On the right leg of a walking toy, one piece must carry the outer leg shell from the moving link beside the gearbox. The datum is the leg's guide axis in the leg's middle plane; y is back, z up along the leg, in mm.

The moving link's outer face lies 13.2 inboard of that plane and offers a peg of 2.6 × 6, 2.9 long, at y = 0, z = −14.5. Retaining caps 7 across stand 1.4 proud of that face and leave only z = −9.6 to −23.1 free between them. The leg shell's back face is at y = −14.4, with sockets for 2.8 mm pegs, 2.6 deep, in the middle plane at z = 4 and −20. If a child holds the foot while the motor stalls, 10 N acts along the leg in the middle plane. Yearly quantity: 100,000, fitted by hand.

The piece bridges 13 mm sideways and then turns the load forward into the shell. I mould it in ABS as a shallow tray, 7.1 mm deep and open toward the gearbox, with a post that reaches inboard.

The post is about 6 × 9.4 mm at its root, so it passes between the two caps. It is cored from outside to keep its walls thin, and its end has a ribbed seat for the link's peg. With 10 N acting 13.2 mm away, the bending stress there is 10 × 13.2/65 = 2 MPa.

Two 2.8 mm pegs on the front edge enter the shell. They lie across the mould's opening direction, so the parting line runs through them and no slide is needed. Being 24 mm apart, they also stop the shell turning. The tray's wall is 1.2 mm and its closed face has rounded edges.

CAD program (CadQuery, mm):

```python
"""Leg link right."""

from math import atan2, cos, radians, tan
import cadquery as cq

WALL = 1.2
DRAFT = 1
RIB_DRAFT = 0.6
GRIP = 2.9  # length of a plug-in joint, without draft
FIRM, RIB_R, SEAT_PLAY = 0.1, 0.4, 0.03  # interference on crush ribs; a rib's radius; room beside it
SLIP = 0.1
LEAD = 0.3  # lead-in chamfer
EDGE_ROUND = 1.5
COUPLER_X = 14.8
COUPLER_T = 2.5
STANDOFF_Z, STANDOFF_W, STANDOFF_H, STANDOFF_R = -14.5, 2.6, 6, 0.4
STANDOFF_WALL, STANDOFF_CORE = 1.7, 0.4
LEG_X = 30.5
LEG_FLOOR = -17
LEG_BACK = -14.4
LINK_PEGS, LINK_PEG_D = [4, -20], 2.8
LINK_RIM, LINK_FACE = -1.5, 5.6
# Outlines are (y, z, corner radius), clockwise
LINK_SIDE = [(-14.3, 7.5, 2), (-8, 7.5, 2), (-6.5, 3.6, 1), (3.2, 3.6, 2), (5.8, -8, 14), (5.4, -19.5, 5),
             (-0.5, -22.5, 1), (5, -33, 2), (-1, -35.5, 2), (-14.3, -22.5, 2)]
STANDOFF = [(u * STANDOFF_W / 2, STANDOFF_Z + v * STANDOFF_H / 2, STANDOFF_R)
            for u, v in ((-1, -1), (-1, 1), (1, 1), (1, -1))]


def outline(corners, level, inset=0):
    """A rounded outline as a wire, square to the x axis at that level and moved inward by inset."""
    spots = [complex(u, v) for u, v, _ in corners]
    arcs = []
    for k, (_, _, r) in enumerate(corners):
        before = spots[k] - spots[k - 1]
        after = spots[(k + 1) % len(spots)] - spots[k]
        before, after = before / abs(before), after / abs(after)
        bend = atan2((after / before).imag, (after / before).real)
        inward = -1j * (before + after) / abs(before + after)
        convex = 1 if bend < 0 else -1
        tip = spots[k] + inward * inset / cos(bend / 2)
        r -= convex * inset
        run = r * tan(abs(bend) / 2)
        middle = tip + convex * inward * r * (1 / cos(bend / 2) - 1)
        arcs.append([(p.real, p.imag) for p in (tip - before * run, middle, tip + after * run)])

    path = cq.Workplane("YZ", origin=(level, 0, 0)).moveTo(*arcs[0][0])
    for k, (start, middle, end) in enumerate(arcs):
        if k:
            path = path.lineTo(*start)
        path = path.threePointArc(middle, end)
    return path.close().val()


def drafted(corners, start, end, draft=DRAFT, inset=0):
    """A prism along x that narrows by its draft from start to end."""
    far_inset = inset + abs(end - start) * tan(radians(draft))
    wires = [outline(corners, start, inset), outline(corners, end, far_inset)]
    return cq.Workplane(obj=cq.Solid.makeLoft(wires, True))


foot = COUPLER_X + COUPLER_T - LEG_X

link = drafted(LINK_SIDE, LINK_RIM, LINK_FACE).faces(">X").edges().fillet(EDGE_ROUND)
link = link.cut(drafted(LINK_SIDE, LINK_RIM, LINK_FACE - WALL, inset=WALL))
link = link.union(drafted(STANDOFF, LINK_FACE - WALL, foot, RIB_DRAFT, inset=-STANDOFF_WALL))
link = link.cut(drafted(STANDOFF, LINK_FACE, foot + GRIP, RIB_DRAFT, inset=-STANDOFF_CORE))

# The plug has play in its seat and is held by crush ribs, which take up the moulding's scatter
# without splitting the boss: one on each short side, two on each long one.
reach = RIB_R - FIRM / 2
rib_u, rib_v = STANDOFF_W / 2 + reach, STANDOFF_H / 2 + reach
places = [(0, -rib_v), (0, rib_v)] + [(u, v) for u in (-rib_u, rib_u) for v in (-0.4 * rib_v, 0.4 * rib_v)]
seat_plane = cq.Workplane("YZ", origin=(foot, 0, STANDOFF_Z))
ribs = seat_plane.pushPoints(places).circle(RIB_R).extrude(GRIP)
seat = seat_plane.rect(STANDOFF_W + 2 * SEAT_PLAY, STANDOFF_H + 2 * SEAT_PLAY).extrude(GRIP).cut(ribs)
link = link.cut(seat)

# Plugs without draft, with a lead-in at their end
peg_start, peg_end, peg_r = LEG_BACK + WALL / 2, LEG_FLOOR + SLIP, LINK_PEG_D / 2
for z in LINK_PEGS:
    peg = (
        cq.Workplane("XY", origin=(0, 0, z))
        .polyline([(0, peg_start), (peg_r, peg_start), (peg_r, peg_end + LEAD),
                   (peg_r - LEAD / 2, peg_end), (0, peg_end)])
        .close()
        .revolve(360, (0, 0), (0, 1))
    )
    link = link.union(peg)

result = link.mirror("YZ")
```
